A drone's printed nylon arm is too soft by itself. We want a stiffener for its top and underside, the same piece for both, sixty a year.

Measure x from the arm's hinge. The flat faces run from x = 26 to 170 and narrow from 34 to 25 mm, with edges rounded by 1.5 mm. The arm is 12.4 mm high over the stiffeners, which lie flush in it. On top, a hinge lug 7 mm long and 8 mm wide stands up at x = 55. Between x = 65 and 167 the nylon has openings up to 7 mm either side of the middle, which must be covered.

The rotor lifts with 25 N at x = 215. Mass matters, and so does bending: aim for at least ten times the nylon's own stiffness, which is about 7 N m².

Stiffness sets the thickness here, not strength. Two 0.8 mm sheets of 7075, about 25 mm wide and with their middles 11.6 mm apart, give about 96 N m², some 14 times the nylon's 7.

The outline is a plain taper, 140 mm long and 29 to 21 mm wide, which stays inside the rounded edges and covers every opening. A window of 10 x 11 mm clears the hinge lug. The underside doesn't need it, but one shape then serves both faces.

The window is the weakest place. There the moment is about 4.1 N m, so each skin pulls or pushes with 356 N through 13.4 mm²: 27 MPa, far below what 7075 bears.

The skin is laser-cut and bonded with epoxy wherever nylon lies under it. The anodised face is abraded and degreased first. The outer corners have 3 mm radii, the window's 2 mm.

CAD program (build123d, mm):

```python
"""Arm skin."""

from build123d import *

SKIN_T = 0.8
SKIN_FROM, SKIN_TO, SKIN_W = 28, 168, (29, 21)
HOLDER_X = 55
HOLDER_T = 7
LUG_W = 8
CUT = Mode.SUBTRACT


def skin_outline():
    with BuildSketch(mode=Mode.PRIVATE) as outline:
        Polygon((SKIN_FROM, -SKIN_W[0] / 2), (SKIN_TO, -SKIN_W[1] / 2), (SKIN_TO, SKIN_W[1] / 2), (SKIN_FROM, SKIN_W[0] / 2), align=None)
        fillet(outline.vertices(), 3)
        with Locations((HOLDER_X, 0)):
            RectangleRounded(HOLDER_T + 3, LUG_W + 3, 2, mode=CUT)
    return outline.sketch


with BuildPart() as skin:
    extrude(skin_outline(), SKIN_T)

result = skin.part
```
